This piece closes the battery bay under a walking toy dog. Sizes in mm: x from the middle, y rearward, z up from the underside.

- Seat: x ±27.5, y 46.9 to 84, 1.6 deep. The rear wall is open to z 6.1 within x ±15.1, and to z 3.6 within x ±21.1. The toy's body is 60 wide, and its rear corners are cut off by 4.5 at 45°, which takes off the seat's corners too.
- The case floor ends at y 46.9, its top at z 1.8. Above it are two gaps, 8.4 wide at x ±12, up to z 3.4 and free forward to y 45.
- An M2 insert starts at z 6.1, at x 0, y 80.4. Its screw is 8 long, with a 3.5 x 1.3 head, a 1.45 waist and 3.2 of thread at the tip. It must stay in this piece when undone.
- Two cells lie across, up to 14.5 thick, axes at z 8.9, y 55.6 and 70.4.
- Toy pieces fixed to the rear face, y 84, stay on during a cell change.
- 20,000 a year.

A child opens this often, so I want one screw and no loose pieces. It is an ABS moulding, a 1.5 mm plate with 0.2 mm of side play in its seat. Two tabs, 8 mm wide, reach 1.5 mm over the floor's edge, so the front needs no screw.

The cover swings in about its front edge at y 47. A flush rear lip 6 mm high would reach √(37² + 6²) = 37.5 mm, to y 84.5, and strike whatever sits on the rear face. So the lip leans in 0.7 mm at its top and passes at y 83.8.

The screw's head sits in a well 1.4 mm deep. Behind it a lip with a 1.7 mm bore lets the waist slide but stops the 2 mm thread. Above the lip are 3.5 mm of room, so the 3.2 mm thread can back right out of the insert. A low rib between the cells stiffens the plate. It doesn't keep them apart: it stands 0.9 mm clear of the thickest cells, which lie 0.3 mm from each other. The lower halves of three shallow dimples mark the rear lip.

That lip's inner face is at y 81.3, which leaves 1.5 mm behind the dimples, as in the plate, and at most 2.6 mm beside them. With its inner face at y 80.1 the lip would be up to 3.8 mm thick on a 1.5 mm plate. It would show sink marks and slow the moulding, since cooling time grows with the square of the thickness: (3.8 / 2.6)² = 2.1 times as long. Beside the dimples a slight sink may still show.

CAD program (CadQuery, mm):

```python
"""Battery cover."""

import math
import cadquery as cq

PITCH = 12
RECESS_D = 9.2  # at its floor
RECESS_DRAFT = 3
WALL_DRAFT = 0.5  # deep walls and cores
FIT = 0.1
PLAY = 0.2  # where the tolerances of several mouldings add up
WIDTH, LENGTH = 60, 84
CORNER, CORNER_R = 4.5, 2
ROWS = (6, 18, 30)
ACROSS = (-PITCH, 0, PITCH)
DUMMY = 1.2  # depth of the dimples in the rear lip
CLEARANCE = 2.2
WALL = 1.8  # floor and deck
RIB = 1.2
POST_D = 4.2  # round a screw
ROOM_CORNER = 24
CELL_Y = (55.6, 70.4)
BAY_R, BAY_X = 7.5, 27.5
BAY_MID = sum(CELL_Y) / 2
BAY_FRONT = CELL_Y[0] - BAY_R - RIB
COVER_T = 1.5
COVER_STEPS = ((22.3, COVER_T), (21, 3.5), (17, 3.5), (15, 6))  # the lip on the rear face
COVER_LEAN = (0.1, 0.7)
COVER_LIP_T = DUMMY + COVER_T  # from the rear face; as thick as the plate behind the dimples
COVER_TAB_X, COVER_TAB_W, COVER_TAB_L = 12, 8, 1.5
COVER_SCREW_Y, COVER_SCREW_SEAT = 80.4, 1.4
CAPTIVE_HEAD_D = 3.5
KEEPER_D, KEEPER_T = 1.7, 1.2  # a lip in the cover that the screw's thread can't be pulled through
KERB_H = 3


def slope(length, angle=WALL_DRAFT):
    return length * math.tan(math.radians(angle))


def inside(y):
    """A workplane on the plate's inner face."""
    return cq.Workplane("XY", origin=(0, y, COVER_T))


lip_h = COVER_STEPS[-1][1]
half_width = BAY_X - PLAY
front = BAY_FRONT + FIT

# the plate, with the rear corners of the block
cover = (
    cq.Workplane("XY", origin=(0, front, 0))
    .box(2 * half_width, LENGTH - front, COVER_T, centered=(True, False, False))
    .edges("|Z and >Y")
    .chamfer(CORNER - (WIDTH / 2 - half_width))
    .edges("|Z and >Y")
    .fillet(CORNER_R)
)

# the lip, drafted on its inner side
lip = (
    cq.Workplane("XZ", origin=(0, LENGTH, 0))
    .polyline([*COVER_STEPS, *[(-x, z) for x, z in reversed(COVER_STEPS)]])
    .close()
    .extrude(COVER_LIP_T)
    .intersect(
        inside(LENGTH - COVER_LIP_T / 2)
        .rect(2 * WIDTH, COVER_LIP_T)
        .extrude(lip_h, taper=WALL_DRAFT)
    )
)
lean = (
    cq.Workplane("YZ")
    .polyline([(LENGTH, 0), (LENGTH, lip_h), (LENGTH - COVER_LEAN[1], lip_h), (LENGTH - COVER_LEAN[0], 0)])
    .close()
    .extrude(WIDTH / 2, both=True)
)
cover = cover.union(lip).cut(lean)

# stiffens the plate between the cells
cover = cover.union(inside(BAY_MID).rect(2 * ROOM_CORNER, RIB).extrude(KERB_H, taper=WALL_DRAFT))

# the screw's post
for diameter, height in (
    (POST_D + 2, COVER_SCREW_SEAT + KEEPER_T - COVER_T),
    (POST_D, lip_h + FIT - COVER_T),
):
    cover = cover.union(inside(COVER_SCREW_Y).circle(diameter / 2).extrude(height, taper=WALL_DRAFT))

# the tabs on the front edge
root, tip, low = front, BAY_FRONT - COVER_TAB_L, WALL + FIT
tab = (
    cq.Workplane("YZ")
    .polyline([
        (root, COVER_T),
        (root + RIB, COVER_T),
        (root + RIB, low + RIB),
        (tip, low + RIB),
        (tip, low + 0.3),
        (tip + 0.5, low),
        (root, low),
    ])
    .close()
    .extrude(COVER_TAB_W / 2, both=True)
)
for side in (-1, 1):
    cover = cover.union(tab.translate((side * COVER_TAB_X, 0, 0)))

# the dimples in the rear lip
dimples = (
    cq.Workplane("XZ", origin=(0, LENGTH, 0))
    .pushPoints([(x, ROWS[0]) for x in ACROSS])
    .circle(RECESS_D / 2 + slope(DUMMY, RECESS_DRAFT))
    .extrude(DUMMY, taper=RECESS_DRAFT)
)
cover = cover.cut(dimples)

cover = (
    cover.faces("<Z")
    .workplane(origin=(0, COVER_SCREW_Y, 0))
    .cboreHole(KEEPER_D, CAPTIVE_HEAD_D + 2 * PLAY, COVER_SCREW_SEAT)
)

# the thread backs into this room until it is out of the insert
thread_room = cq.Solid.makeCone(
    CLEARANCE / 2,
    CLEARANCE / 2 + FIT,
    lip_h,
    pnt=cq.Vector(0, COVER_SCREW_Y, COVER_SCREW_SEAT + KEEPER_T),
)
cover = cover.cut(cq.Workplane(obj=thread_room))

result = cover
```
